Guests take their bowls from this tray in a serving robot, and staff lift it out to wash it after the shift, without tools. It lies on a fixed metal plate 3 mm thick, 337 mm wide and 399 mm long, whose long sides bow outward with a radius of 366.5 mm and whose corners have one of 26.5 mm. The plate carries the weight, up to 10 kg of dishes. Two steel bars, 20 mm wide and 80 mm apart between centres, support it from below and run lengthwise 15 mm past both its ends. A loose rubber mat, 2 mm thick and 338 × 400 mm with the same bowed shape, lies in the tray. Dishes must not slide off when the robot brakes at about 1.4 m/s², nor may the tray itself. Soup gets spilled into it. With two in each robot, 4,000 are needed a year.

Because the plate takes the weight, the tray only has to be a light, washable skin with a lip. That is a simple ABS moulding without screws, clips or undercuts.

The outline is 344 × 406 mm, with bowed sides like the plate's. The floor is 3 mm thick. Above it the lip rises 5.5 mm, which leaves 3.5 mm over the mat to catch a sliding bowl and hold a small spill. Its inner face slopes 5° to leave the mould and meets the floor in a radius of 3 mm, because a cloth would leave soup behind in a sharp corner. Inside the radius, 333.5 × 395.5 mm of the floor is flat. A mat of 338 × 400 mm would ride up the radius by 1 mm at its edges, so the mat's designer is asked to make it 2.5 mm smaller all round, 333 × 395 mm, to lie flat.

Below the floor the rim continues downward round the plate. It covers 2.5 of the plate's 3 mm and leaves about 1 mm of play, so braking can't push the tray off, yet it lifts straight up. Because the rim ends half a millimetre short of the plate's underside, the tray rests on its floor and not on its edge. That lower edge is rounded by 1 mm for the hands that lift it.

The model, in FreeCAD:

```python
"""Tray. It lies on the metal plate, which its lower rim embraces, and lifts off for washing."""

import FreeCAD as App
import Part
from FreeCAD import Vector
from math import asin, cos, degrees, radians, tan

THIN = 2.5
DRAFT = 1
TRAY_W, TRAY_L, TRAY_T, TRAY_SIDE_R, TRAY_CORNER, TRAY_RIM, TRAY_LIP, TRAY_BLEND = 344, 406, 3, 370, 30, 11, 5.5, 1
FLOOR_BLEND = 3  # between floor and lip, so that a cloth leaves no soup there
UP = Vector(0, 0, 1)


def slope(length, angle):
    return length * tan(radians(angle))


def drawn(z, outline, start, end, angle=-DRAFT):
    """A drafted prism. outline(grow) gives its section; it widens by the angle upwards."""
    sections = [outline(slope(h, angle)).translated(Vector(0, 0, z + h)) for h in (start, end)]
    return Part.makeLoft(sections, True, True)


def fillet_bottom(shape, z, radius):
    return shape.makeFillet(radius, [e for e in shape.Edges if abs(e.CenterOfMass.z - z) < 0.01])


def tray_plan(inset):
    # The corner arcs touch the long side arcs and the straight ends
    side_x = TRAY_SIDE_R - TRAY_W / 2
    corner_y = TRAY_L / 2 - TRAY_CORNER
    turn = asin(corner_y / (TRAY_SIDE_R - TRAY_CORNER))
    corner_x = (TRAY_SIDE_R - TRAY_CORNER) * cos(turn) - side_x
    a = degrees(turn)

    def outline(grow):
        side_r = TRAY_SIDE_R + grow - inset
        corner_r = TRAY_CORNER + grow - inset
        end_y = TRAY_L / 2 + grow - inset
        return Part.Wire([
            Part.makeCircle(side_r, Vector(-side_x, 0, 0), UP, -a, a),
            Part.makeCircle(corner_r, Vector(corner_x, corner_y, 0), UP, a, 90),
            Part.makeLine(Vector(corner_x, end_y, 0), Vector(-corner_x, end_y, 0)),
            Part.makeCircle(corner_r, Vector(-corner_x, corner_y, 0), UP, 90, 180 - a),
            Part.makeCircle(side_r, Vector(side_x, 0, 0), UP, 180 - a, 180 + a),
            Part.makeCircle(corner_r, Vector(-corner_x, -corner_y, 0), UP, 180 + a, 270),
            Part.makeLine(Vector(-corner_x, -end_y, 0), Vector(corner_x, -end_y, 0)),
            Part.makeCircle(corner_r, Vector(corner_x, -corner_y, 0), UP, 270, 360 - a),
        ])
    return outline


def tray_recess():
    recess = drawn(0, tray_plan(THIN), 0, TRAY_LIP + 1, 5)
    return fillet_bottom(recess, 0, FLOOR_BLEND)


tray = drawn(TRAY_LIP, tray_plan(0), -TRAY_RIM, 0, DRAFT)
tray = fillet_bottom(tray, TRAY_LIP - TRAY_RIM, TRAY_BLEND)
tray = tray.cut(tray_recess())
tray = tray.cut(drawn(-TRAY_T, tray_plan(THIN), -TRAY_RIM, 0))

result = tray
Part.show(result)
```
